Background: a drone's upper deck, with its 38 g video unit, stands on three posts above the circuit boards.

Requirements, measured from the top face of the frame:
- Deck underside at 12.5 mm, the same at all three posts.
- From below, an M2 screw enters the post by 4 mm; from above, another by 3.5 to 4 mm. They are tightened to 0.2 N·m at most, and some are undone for service.
- At the tail, a capacitor's side is 3.35 mm from the post's axis. On the opposite side two battery wires, 2.3 mm thick, are tied against the post, which must not cut them.
- 9,000 a year.

Tightening sets the load, since the deck weighs so little. At 0.2 N·m an M2 screw pulls about 0.2/(0.2 x 0.002) = 500 N. A 3.5 mm round post with an M2 thread has 6.5 mm² of wall, so it sees 77 MPa, and about 133 MPa on the end face, between its chamfer and a 2.2 mm clearance hole. Aluminium 6061-T6 bears that, and the post stays 1.6 mm clear of the capacitor.

Round bar suits the tied wires, and it turns quickly: face to 12.5 mm, chamfer 0.2 mm, drill and tap both ends, anodise. Threads are 4.8 mm deep for at most 4 mm of screw. The drilled holes go 6 mm deep, so their points just meet in the middle. That does no harm, because the threads end well before it. Both ends are alike, so the post can't be fitted upside down.

CAD program (build123d, mm):

```python
"""Deck post. Round, tapped at both ends"""

from build123d import *

LOW = (Align.CENTER, Align.CENTER, Align.MIN)
HIGH = (Align.CENTER, Align.CENTER, Align.MAX)
M2 = 2
BASE_Z = 2
BASE_T = 3
BASE_TOP = BASE_Z + BASE_T
DECK_Z = 17.5
POST_D, POST_EDGE, THREAD_DEEP, TAP_DRILL, DRILL_DEEP = 3.5, 0.2, 4.8, 1.6, 6
POST_H = DECK_Z - BASE_TOP


def tapped_ends(length):
    """The M2 holes in both ends of a bar."""
    with BuildPart() as holes:
        with Locations(Plane.XY.offset(length), -Plane.XY):
            Cylinder(TAP_DRILL / 2, DRILL_DEEP, align=HIGH)
            Cylinder(M2 / 2, THREAD_DEEP, align=HIGH)
            with Locations((0, 0, -DRILL_DEEP)):
                Cone(0, TAP_DRILL / 2, 0.3 * TAP_DRILL, align=HIGH)  # the drill's point
    return holes.part


ends = tapped_ends(POST_H)
with BuildPart() as post:
    Cylinder(POST_D / 2, POST_H, align=LOW)
    chamfer(post.edges().filter_by(GeomType.CIRCLE), POST_EDGE)
    add(ends, mode=Mode.SUBTRACT)

result = post.part
```
